This part locks the folding arm of a spraying drone, and a gloved hand must release it without tools. In flight the joint sees 325 N m of bending, which reverses in direction on the ground, so both halves must be clamped together all round.

Measure x outward from the joint's face. The fixed half has a 52 mm collar from x = -30 to 0 and a 46 mm neck behind it; screw heads on the neck start at x = -74.6. The moving half, of anodised 7075, is 52 mm across from x = 0 to 8. It has an M56 x 2 outside thread from x = 8 to 21.5, then a groove up to 24.2, 53 mm across its floor, with a 53 x 2 O-ring, and a 60 mm flange from x = 27. Once released, the part stays on the neck and leaves everything beyond x = -9 free. It lives in dust and spray. Yearly need: 400.

A union nut does this job: a lip behind the collar, a thread on the other half. It pulls evenly round the circle, whichever way the arm is loaded.

I turn it from 7075, with bores and thread in one chucking so that lip and thread run true. It is then anodised against the spray, and its thread is greased, because bare aluminium threads gall and would defeat a gloved hand. The lip is 6 mm long with a 46.3 mm bore. The thread runs from x = 8 to 20, so six turns free it. It then slides on, 38 mm back in all; its front stands at x = -12 and its rear at -74, just short of the screw heads.

The mouth is 56.2 mm across and squeezes the O-ring by 0.4 mm, which seals the thread and resists loosening.

Outside it is 62 mm, with twelve flutes 1.8 mm deep for grip. They stop at x = 0, because the wall beyond is only 2.9 mm where the bore opens ahead of the thread. If that ring carried all 325 N m alone, it would see about 43 MPa.

The model, in CadQuery:

```python
"""Lock sleeve. A union nut: its lip bears on the fixed half's collar, and its thread draws the moving half's face home."""

import cadquery as cq

SOCKET_D = 52
NECK_D = 46
COLLAR_L = 30
LOCK_D = 56
LOCK_THREAD = (8, 20)
SLEEVE_D, SLEEVE_BACK, SLEEVE_FRONT, FLUTES, FLUTE_R, FLUTE_DEPTH, FLUTE_END = 62, -36, 26, 12, 6, 1.8, 0


def about_x(profile):
    """Half section of a round piece from (diameter, x) pairs."""
    return cq.Workplane("XY").polyline([(x, d / 2) for d, x in profile]).close()


SLEEVE_MOUTH, SLEEVE_RELIEF, SLEEVE_BORE, SLEEVE_LIP = LOCK_D + 0.2, LOCK_THREAD[0] - 4, SOCKET_D + 0.15, NECK_D + 0.3
SLEEVE_OUTSIDE = [(SLEEVE_D - 2, SLEEVE_FRONT), (SLEEVE_D, SLEEVE_FRONT - 1), (SLEEVE_D, SLEEVE_BACK + 3), (SLEEVE_D - 6, SLEEVE_BACK)]
SLEEVE_INSIDE = [(SLEEVE_MOUTH + 1.2, SLEEVE_FRONT), (SLEEVE_MOUTH, SLEEVE_FRONT - 1.5), (SLEEVE_MOUTH, LOCK_THREAD[1]), (LOCK_D, LOCK_THREAD[1]), (LOCK_D, LOCK_THREAD[0]),
                 (SLEEVE_MOUTH, LOCK_THREAD[0]), (SLEEVE_MOUTH, SLEEVE_RELIEF), (SLEEVE_BORE, SLEEVE_RELIEF), (SLEEVE_BORE, -COLLAR_L), (SLEEVE_LIP, -COLLAR_L), (SLEEVE_LIP, SLEEVE_BACK)]

flutes = (
    cq.Workplane("YZ", origin=(SLEEVE_BACK, 0, 0))
    .polarArray(SLEEVE_D / 2 - FLUTE_DEPTH + FLUTE_R, 0, 360, FLUTES)
    .circle(FLUTE_R)
    .extrude(FLUTE_END - SLEEVE_BACK)
)

result = (
    about_x(SLEEVE_OUTSIDE + SLEEVE_INSIDE[::-1])
    .revolve(360, (0, 0, 0), (1, 0, 0))
    .cut(flutes)
)
```
